Two folding handles carry a 10 kg box in one gloved hand; this is the design for each. Datum: its pivot line, midway between the pins; millimetres.

- It sits in a recess 98.6 wide. A 3 mm pin stands 5.3 out of each side wall on the pivot line.
- The recess floor is 5 below the pivot line, and its end wall 72 outboard.
- Folded outward, the handle stays less than 6.5 above the pivot line, since boxes stack.
- The second handle pivots 66 away. Raised, the two lean together until their grips meet.
- With the hand level, the box should lean back 3 to 4 degrees.
- Lift: 125 N on each handle.
- The pins must not work inward out of their seats.
- Wiped with isopropanol. Yearly number: 400.

The hand sets the opening, and the recess sets everything round it. The handle is a U, 98 wide and 8 thick, milled from 6061-T6 plate. Legs of 9 mm leave 80 for four fingers.

The grip stands about 56 mm from the pivot line. Two handles then meet at a lean of 31 degrees, and a folded one ends well short of the recess wall. The grip slopes 3.5 degrees, so a level hand tips the box back.

Four scallops of 16 mm radius seat the fingers and leave the grip at least 7.4 deep. At that lean the legs carry 146 N; as a beam over 80 mm, the grip sees 1,460 N·mm and about 23 MPa, so comfort rather than strength sets the size.

The outline's edges are rounded to 2 mm. This also lets the heel, 3.5 below the pivot, turn 0.5 clear of the floor. The 3.1 bores are blind at 5.5 deep, so a pin can creep inward less than a millimetre.

The part in CadQuery (millimetres):

```python
"""Handle."""

from math import cos, radians, sin, tan
import cadquery as cq

HANDLE_W, HANDLE_L, HANDLE_T, LEG_W, HEEL = 98, 56, 8, 9, 3.5
HANDLE_R, EDGE_R, GRIP_W = 9, 2, 7.5
FINGERS, FINGER_R, CREST_R = 4, 16, 5
GRIP_SLOPE = radians(3.5)  # higher at the back, +x, so that a level hand tips the box back
PIVOT_BORE = 3.1
PIVOT_DEPTH, PIVOT_MOUTH = 5.5, 3.7  # the handles' bores are blind, so that no pin can work inward


def handle_blank():
    """A U with a sloping, scalloped grip; the pivot is the x axis."""
    side, inside = HANDLE_W / 2, HANDLE_W - 2 * LEG_W
    rise, scallops = side * tan(GRIP_SLOPE), HANDLE_L - GRIP_W - FINGER_R
    opening = (
        cq.Workplane("XY")
        .box(inside, HANDLE_L, HANDLE_T, centered=(True, False, True))
        .translate((0, scallops - HANDLE_L, 0))
    )
    for i in range(FINGERS):
        u = (i - (FINGERS - 1) / 2) * inside / FINGERS
        center = (u * cos(GRIP_SLOPE), scallops + u * sin(GRIP_SLOPE), 0)
        opening = opening.union(cq.Workplane("XY", origin=center).cylinder(HANDLE_T, FINGER_R))
    opening = (
        opening.intersect(cq.Workplane("XY").box(inside, 2 * HANDLE_L, HANDLE_T))
        .edges("|Z")
        .filter(lambda e: e.Center().y > scallops + FINGER_R / 2)
        .fillet(CREST_R)
    )
    return (
        cq.Workplane("XY", origin=(0, 0, -HANDLE_T / 2))
        .polyline([(-side, -HEEL), (side, -HEEL), (side, HANDLE_L + rise), (-side, HANDLE_L - rise)])
        .close()
        .extrude(HANDLE_T)
        .edges("|Z")
        .filter(lambda e: e.Center().y > 0)
        .fillet(HANDLE_R)
        .cut(opening)
    )


handle = handle_blank().faces("|Z").edges().fillet(EDGE_R)
for end in (">X", "<X"):
    handle = (
        handle.faces(end)
        .workplane(origin=(0, 0, 0))
        .cskHole(PIVOT_BORE, PIVOT_MOUTH, 90, depth=PIVOT_DEPTH)
    )

result = handle
```
